On each side of a walking toy a flat leg, 2.5 mm thick, orbits on a 4.5 mm throw beside the body. Two of these ribs, one upright and one lengthwise, keep it from rubbing on the body and from slipping inward off its bearing. From the body's outer face, a cap that stops the leg on its far side lies 6.4 mm out; the leg has to run free between rib and cap even if the leg swells slightly. Each rib stands in a slot of 7.8 by 2.5 mm through a 2.5 mm side plate, with 17 mm of room along the plate to each side of the slot's centre. Side forces are those of a toy of 150 g. Children fit the ribs by hand, dry, and 80,000 are used a year.

The height is the only critical size: 6.4 mm to the cap, less 2.5 mm of leg, less 0.5 mm of play, gives 3.4 mm. Wood runs on wood here, so I want the play to be real and do not trim it further.

The rib is a strip of 2.5 mm plywood on edge, cut by laser. Standing on edge, it offers the leg a narrow rubbing face. It is 30 mm long, so that the leg still lies across it while it orbits by 9 mm and cannot tip over its end. The two outer corners are rounded to 1 mm, so the leg's edge slides up on them and does not catch.

An 8 mm tab in the middle presses into the 7.8 mm slot and ends flush with the plate's inner face, where it touches nothing inside the body. Its corners have 0.4 mm lead-ins. The shoulders beside the tab seat on the plate and set the height.

The model, in build123d:

```python
"""Leg rib."""

from build123d import *

T = 2.5  # basswood plywood; the slots follow it, so it is set to each batch's measured thickness
LEAD = 0.4  # lead-in on the corners of tabs
PLAY = 0.5  # running fit, wood on wood
TAB = 8
GEARBOX_W = 18.8
SHAFT_SPAN = 36.8
BOX_W = GEARBOX_W + 0.2
SIDE_OUT = BOX_W / 2 + T
RIB_L, RIB_R = 30, 1  # two ribs a side keep the leg out on its bearing
SHAFT_END = SHAFT_SPAN / 2
HIP_PLAY = PLAY  # between ribs and cap, so that a leg of thick sheet still runs free
RIB_H = SHAFT_END - T - HIP_PLAY - SIDE_OUT


def tab(width, length=T):
    """A tab that stands on the origin and points along y, with its lead-in."""
    with BuildSketch() as sketch:
        Rectangle(width, length, align=(Align.CENTER, Align.MIN))
        chamfer(sketch.vertices().group_by(Axis.Y)[-1], LEAD)
    return sketch.sketch


with BuildPart() as rib:
    with BuildSketch() as sketch:
        Rectangle(RIB_L, RIB_H, align=(Align.CENTER, Align.MIN))
        fillet(sketch.vertices().group_by(Axis.Y)[-1], RIB_R)
        add(tab(TAB), rotation=180)
    extrude(amount=T / 2, both=True)

result = rib.part
```
